This plate carries the charging contacts on the rear of a mobile robot and covers a window, 200 mm wide and reaching from 172 to 270 mm above the floor, in a flat panel 352 mm wide that ends at 330 mm. From the centreline and the floor, it is held to the panel at x = ±130, heights 190 and 275, by M5 fixings reached only from inside, and bears a plastic block, 132 × 60 mm, centred at height 203 and held by three M4 screws at height 226, x = −30, 0 and 30. Live M4 screws (48 V) pass through at x = ±51, heights 186 and 210, those at +51 in 9 mm sleeves whose ring terminals lie 6 mm behind the block's back and run toward the middle; all live metal needs 4 mm of clearance, splash is usual, and 200 are needed a year.

The plate has to be flat, stiff under the dock's nudges and well clear of live metal. I take 3 mm 5052, laser-cut and powder-coated once four M5 studs are pressed in. The studs suit nuts reached from inside and leave nothing to undo from outside.

At 294 × 157.5 mm it overlaps the window by 47 mm at each side and covers the panel nearly to its top.

Round holes would clear the live screws, but not the leads: their terminals run inward only about 3 mm behind the sheet. So each pair of screws shares one slot, 20 mm wide and 122 mm long, which leaves no metal in front of the terminals. A width of 17 mm would leave 4 mm round the 9 mm sleeves when all is centred. But the block can shift by 0.5 mm at each of its M4 screws, since they have 0.25 mm of play in its own 4.5 mm holes and as much in the plate's. As the outer two are only 60 mm apart, it can also tilt, and shift and tilt together move the lower sleeve, 40 mm below the screws, by up to 1.13 mm. The sleeves can shift by another 0.15 mm in the block. At worst 17 mm would leave only 2.7 mm, 1.3 mm too little. The 20 mm slots keep 4.2 mm at worst and still leave 4 mm of metal below the lower one.

A 4 mm bridge remains between the slots, and the plastic block covers both completely. Its own three screws get 4.5 mm holes, 3.75 mm above the upper slot.

The part in build123d (millimetres):

```python
"""Dock plate."""

import math
from build123d import *

CLEAR = {3: 3.4, 4: 4.5, 5: 5.5, 6: 6.6, 8: 9, 12: 13}
SHEET = 1.5
BELLY_Z = 172
DECK_Z = 332
UNDER_DECK = DECK_Z - SHEET
FACE_W, FACE_T, FACE_STUDS = 294, 3, [(x, z) for x in (-130, 130) for z in (190, 275)]
STRIP_Z = (186, 210)
STRIP_SCREW = 51
BLOCK_SCREWS = [(x, 226) for x in (-30, 0, 30)]
TERMINAL_FLANGE = 9


def slotted(line, width, plane=Plane.XY):
    """A slot with round ends along a line of points."""
    with BuildSketch(plane) as slot:
        for a, b in zip(line, line[1:]):
            with Locations(((a[0] + b[0]) / 2, (a[1] + b[1]) / 2)):
                SlotCenterToCenter(math.dist(a, b), width, rotation=math.degrees(math.atan2(b[1] - a[1], b[0] - a[0])))
    return slot.sketch


STRIP_BOLTS = [(s * STRIP_SCREW, z) for z in STRIP_Z for s in (-1, 1)]
holes = [(CLEAR[4], BLOCK_SCREWS)]
slots = [STRIP_BOLTS[:2], STRIP_BOLTS[2:]]

with BuildPart() as plate:
    with BuildSketch():
        with Locations((0, BELLY_Z)):
            RectangleRounded(FACE_W, UNDER_DECK - BELLY_Z - 1, 2, align=(Align.CENTER, Align.MIN))
        for d, points in [(5, FACE_STUDS), *holes]:
            with Locations(points):
                Circle(d / 2, mode=Mode.SUBTRACT)
        for line in slots:  # 4 mm off the live screws and terminals, and 1.5 mm for the play of block and sleeves
            add(slotted(line, TERMINAL_FLANGE + 11), mode=Mode.SUBTRACT)
    extrude(amount=FACE_T)

result = plate.part
```
